The open end of a small linear stage on a greenhouse cart needs a cover that keeps soil and fingers off the ends of its rails. The stage's base is 12 mm thick and 190 wide, with its corners rounded to 8 mm, and has two M4 threads in its end edge, 44 mm either side of the middle and 6 mm above its underside. Measured from that underside, two rails at ±65 mm end flush with the edge, guide blocks 34 mm wide run on them to 7 mm short of it, and the moving part above them, with its underside at 38 mm, comes level with the edge at full stroke. The drive can push them with up to 450 N. It carries no load beyond a knock; two are needed a year.

This is a cover with no working load, so flat sheet will do, with no bends. It is 2 mm EPDM rubber of 60 Shore A, cut with a knife and punched for the screws; aluminium would be too stiff to be safe here, as the last paragraph explains.

Its width comes from the base. Between the two 8 mm corner radii the end edge is flat for 190 - 16 = 174 mm, and I use all of it. That reaches 87 mm from the middle, 5 mm past the outer sides of the guide blocks, so both rails are covered.

The height is a balance between cover and clearance. From the base's underside the plate rises 36 mm, which keeps its top 2 mm below the moving part. Any higher, and a plate bent slightly inward would be struck.

Two 4.5 mm holes, 88 mm apart and 6 mm up, match the threads. The lower 12 mm of the plate lies flat against the base's edge, so two screws keep it upright. Under each head goes a 12 mm washer, which spreads the grip and ends level with the base's top, so that the rubber above is free to bend. Rubber keeps no firm tension in a screw, so both go in with thread-locker and are only turned snug. The corners are rounded to 3 mm, so that they don't catch and get pulled away from the base.

The material is chosen for a caught finger. The plate closes the end but not the top, so while the moving part is away a finger can hook over it, and the returning guide blocks would crush that finger against an aluminium plate, in a gap that closes to 7 mm. With rubber a finger can still reach in, but the rubber bends outward and lets it be pushed clear. A strip as wide as a guide block, 34 mm, stands 24 mm above the base and has a second moment of 34 × 2³ / 12 = 23 mm⁴; at about 4 MPa its top gives 10 mm to 3 × 4 × 23 × 10 / 24³ = 0.2 N. The rubber beside it and a finger deeper down ask for more, but nothing near the drive's 450 N.

The part in FreeCAD (millimetres):

```python
"""End plate."""

import FreeCAD as App
import Part
from FreeCAD import Vector

ALIGN_T = 12
END_PLATE_W, END_PLATE_H, END_PLATE_T, END_PLATE_SCREW = 174, 36, 2, 44
CLEAR = {3: 3.4, 4: 4.5, 5: 5.5, 6: 6.6, 8: 9}


def both(x, ys):
    """Points on the left and the right of the middle."""
    return [(s * x, y) for s in (-1, 1) for y in ys]


def make_end_plate():
    """Closes the alignment stage's right end; of EPDM rubber, so that it gives way to a caught finger."""
    plate = Part.makeBox(END_PLATE_W, END_PLATE_H, END_PLATE_T, Vector(-END_PLATE_W / 2, 0, 0))
    corners = [e for e in plate.Edges if e.BoundBox.ZLength > END_PLATE_T / 2]
    plate = plate.makeFillet(3, corners)
    holes = [
        Part.makeCylinder(CLEAR[4] / 2, END_PLATE_T + 2, Vector(x, y, -1))
        for x, y in both(END_PLATE_SCREW, [ALIGN_T / 2])
    ]
    return plate.cut(holes)


result = make_end_plate()
Part.show(result)
```
